Design the worm for a joint gearbox that must hold its load without current. A robot has five, so 50 are needed a year. Positions are along the worm's axis, from the middle of the mesh.

- Wheel: aluminium bronze, 25 teeth, module 2, right hand, throated for a one-start worm of 23 mm pitch diameter. Centre distance 36.5 mm.
- The wheel gives up to 46 N m; the gearhead puts in up to 4.4 N m.
- Bearings: two of 12 x 28 x 8 mm, from -28 to -20 and from 22 to 30. A shim 0.5 mm thick lies inside the second. The first is already in the housing when the worm goes in; the second goes in with it.
- Gearhead shaft: a hexagon 6 mm across flats, reaching in to 22. It must take no thrust.
- The worm is fitted through a 28 mm bore, past the wheel.

The wheel fixes the thread: module 2, one start, 6.28 mm lead. On 23 mm that is a lead angle of 5 degrees, flat enough to lock itself. The outside is 27 mm, so it passes the 28 mm bore. The thread runs 15 mm each side of the mesh.

The thrust is 46 / 0.025 = 1.84 kN, with sliding on the flanks. 42CrMo4 is turned and threaded from bar, hardened, and polished on the thread. The necks are 16 mm, under the 18 mm root, so the threading tool runs out freely. They also give the bearings their shoulders.

The two journals differ. The far one is 11.99 mm and slides into the waiting bearing; the near one is 12.01 mm and is pressed. Both are ground.

A hexagon socket 6.1 mm across flats and 9 mm deep lets the gearhead's shaft slide, so no thrust reaches it. At 4.4 N m the wall round it sees about 15 MPa. A 6 mm bore runs right through and takes the broach's chips.

The model, in build123d:

```python
"""Worm."""

import math
from build123d import *

LEAD_IN = 0.5
BEARINGS = {"6902": (15, 28, 7), "6900": (10, 22, 6), "6800": (10, 19, 5), "6804": (20, 32, 7), "7001": (12, 28, 8)}
BACKLASH = 0.12
WORM_MODULE = 2
WORM_PD = 23
WORM_LEAD = math.pi * WORM_MODULE
WORM_THREAD = 15  # each side of the mesh
WORM_NECK_D = 16
WORM_FAR, WORM_NEAR = -28, 30
WORM_JOURNALS = (11.99, 12.01)  # g6 in the far bearing, m5 in the near one
WORM_SHIM = (12.1, 18, 0.5)  # behind the near bearing, picked by gauge so that the two run without play
WORM_SOCKET = (6.1, 9)  # across flats, and depth: the gearhead's shaft slides in it and takes no thrust
Z = Vector(0, 0, 1)
DOWN = (Align.CENTER, Align.CENTER, Align.MAX)


def top(z):
    return Plane.XY.offset(z)


def holes(face, points, d, depth, sink=0, counterbore=None):
    """Holes into the face that lies on this plane, with a 90 degree countersink or a counterbore (diameter, depth)."""
    with Locations(*[face.location * Pos(*p) for p in points]):
        Cylinder(d / 2, depth, align=DOWN, mode=Mode.SUBTRACT)
        if sink:
            Cone(d / 2, sink / 2, (sink - d) / 2, align=DOWN, mode=Mode.SUBTRACT)
        if counterbore:
            Cylinder(counterbore[0] / 2, counterbore[1], align=DOWN, mode=Mode.SUBTRACT)


def contour(section):
    """Points (radius, z) of a turned section, given as corners (diameter, z) or (diameter, z, chamfer)."""
    plain, points = [Vector(c[0] / 2, c[1]) for c in section], []
    for k, corner in enumerate(section):
        ends = (plain[k - 1], plain[(k + 1) % len(plain)])
        cut = [plain[k] + (end - plain[k]).normalized() * corner[2] for end in ends] if len(corner) > 2 else [plain[k]]
        points += [(p.X, p.Y) for p in cut]
    return points


def turned(section):
    return Face(Wire.make_polygon([(r, 0, z) for r, z in contour(section)]))


WORM_OD = WORM_PD + 2 * WORM_MODULE
WORM_ROOT = WORM_PD - 2.5 * WORM_MODULE
FLANK = math.tan(math.radians(20))
WORM_TIP = WORM_LEAD / 2 - 2.5 * WORM_MODULE * FLANK + BACKLASH  # width at the groove's floor
WORM_SEATS = (WORM_FAR + BEARINGS["7001"][2], WORM_NEAR - BEARINGS["7001"][2] - WORM_SHIM[2])
WORM_BORE = 6
WORM = [(0, WORM_FAR), (WORM_JOURNALS[0], WORM_FAR, LEAD_IN), (WORM_JOURNALS[0], WORM_SEATS[0]), (WORM_NECK_D, WORM_SEATS[0]), (WORM_NECK_D, -WORM_THREAD), (WORM_OD, -WORM_THREAD),
        (WORM_OD, WORM_THREAD), (WORM_NECK_D, WORM_THREAD), (WORM_NECK_D, WORM_SEATS[1]), (WORM_JOURNALS[1], WORM_SEATS[1]), (WORM_JOURNALS[1], WORM_NEAR, LEAD_IN), (0, WORM_NEAR)]


def socket(across, z, depth):
    with BuildSketch(top(z), mode=Mode.PRIVATE) as hexagon:
        RegularPolygon(across / 2, 6, major_radius=False)
    extrude(hexagon.sketch, amount=depth, dir=-Z, mode=Mode.SUBTRACT)


depth = 2.25 * WORM_MODULE + 0.5
flare = WORM_TIP / 2 + depth * FLANK
groove = Wire.make_polygon([(WORM_ROOT / 2 + r, 0, z) for r, z in ((0, -WORM_TIP / 2), (depth, -flare), (depth, flare), (0, WORM_TIP / 2))])
turn = Solid.sweep(groove, Wire([Edge.make_helix(WORM_LEAD, WORM_LEAD, WORM_PD / 2)]), is_frenet=True)
with BuildPart() as worm:
    revolve(turned(WORM), Axis.Z)
    for k in range(-3, 3):
        add(turn.moved(Pos(0, 0, k * WORM_LEAD)), mode=Mode.SUBTRACT)
    holes(top(WORM_NEAR), [(0, 0)], WORM_BORE, WORM_NEAR - WORM_FAR)
    socket(WORM_SOCKET[0], WORM_NEAR, WORM_SOCKET[1])

result = worm.part
```
